A foam barrel plugs onto a water cannon by hand, without tools. The collar is its rear end.

Datum: the shoulder on the cannon's sleeve; forward is positive.

- Sleeve nose: 133.9 mm across, 24 mm long. A groove round it, 8.2 mm wide with a 129.9 mm root, is centred at 12.5 mm. Two opposite slots, 10 mm wide, lead into it from the front.
- The barrel locks after an eighth of a turn and must not rattle loose.
- Barrel cone: rear face at 25 mm, bore 142.4 mm for 20 mm, held by three M6 set screws at 35 mm.
- Inner funnel: flange 130 × 3 mm at 25 to 28 mm, then a 126.08 mm neck to 43 mm. Water drags it forward.
- Hanging load: about 6 kg, 0.3 m ahead.
- Forward pull: 1.8 kN at most.
- Wet, with foam agent; 200 a year.

Everything here is concentric, so I turn it from 6061-T6, light enough for a barrel lifted by hand.

The rear bore is 134 mm and slides over the nose with 0.1 mm of play. Two opposite reamed holes, 7.98 mm, take pressed 8 mm pins that run through the slots into the groove. If the whole 1.8 kN pulled on them, they would shear at 18 MPa. A third hole, tapped M8 and at right angles to the pins, takes a thumb screw that clamps the collar against turning back. The 166 mm outside gives all three a wall of 16 mm.

In front, a 141.9 mm spigot, 18 mm long, enters the cone. A groove 2 mm deep takes the set screws' tips, so the cone can't slide off.

The funnel is pressed in from behind, into a 126 mm bore. Its flange lies in a 130.5 mm recess against a step, so the water's drag seats it instead of pulling it out.

The model, in CadQuery:

```python
"""Foam collar."""

import cadquery as cq

BORE_GRIP = 0.02
COLLAR_S = 415
CONE_S = 440
GROOVE_DEPTH = 2
CONE_SEAT = 141.9

COLLAR_L = CONE_S - COLLAR_S
COLLAR_PINS = (0, 180)
COLLAR_SCREW = 270
COLLAR_BORE = 126
CONE_SCREW_Z = 10
FUNNEL_FLANGE, FUNNEL_FLANGE_T = 130, 3  # the water draws the funnel's flange against a step in the collar

COLLAR_R = 166 / 2
INNER_R = 134 / 2
SEAT_R = CONE_SEAT / 2
BORE_R = COLLAR_BORE / 2
STEP_R = (FUNNEL_FLANGE + 0.5) / 2
STEP_Z = COLLAR_L + FUNNEL_FLANGE_T
TOP = COLLAR_L + 18
GROOVE_Z = COLLAR_L + CONE_SCREW_Z
GROOVE_W = 6 + 0.2


def radial(d, depth, r, z, angle):
    """A hole that points at the z axis from radius r."""
    return (
        cq.Workplane("YZ", origin=(r, 0, z))
        .circle(d / 2)
        .extrude(-depth)
        .rotate((0, 0, 0), (0, 0, 1), angle)
    )


result = (
    cq.Workplane("XZ")
    .moveTo(INNER_R + 1, 0)
    .lineTo(COLLAR_R - 5, 0)
    .tangentArcPoint((5, 5))
    .lineTo(COLLAR_R, COLLAR_L - 3)
    .tangentArcPoint((-3, 3))
    .lineTo(SEAT_R, COLLAR_L)
    # It takes the tips of set screws.
    .lineTo(SEAT_R, GROOVE_Z - GROOVE_W / 2)
    .lineTo(SEAT_R - GROOVE_DEPTH, GROOVE_Z - GROOVE_W / 2)
    .lineTo(SEAT_R - GROOVE_DEPTH, GROOVE_Z + GROOVE_W / 2)
    .lineTo(SEAT_R, GROOVE_Z + GROOVE_W / 2)
    .lineTo(SEAT_R, TOP - 1)
    .lineTo(SEAT_R - 1, TOP)
    .lineTo(BORE_R + 0.5, TOP)
    .lineTo(BORE_R, TOP - 0.5)
    .lineTo(BORE_R, STEP_Z + 0.5)
    .lineTo(BORE_R + 0.5, STEP_Z)
    .lineTo(STEP_R, STEP_Z)
    .lineTo(STEP_R, COLLAR_L)
    .lineTo(INNER_R, COLLAR_L)
    .lineTo(INNER_R, 1)
    .close()
    .revolve(360, (0, 0, 0), (0, 1, 0))
)

# threads stand at their major diameter
result = result.cut(radial(8, 17, COLLAR_R, COLLAR_L / 2, COLLAR_SCREW))
for angle in COLLAR_PINS:
    result = result.cut(radial(8 - BORE_GRIP, 17, COLLAR_R, COLLAR_L / 2, angle))
```
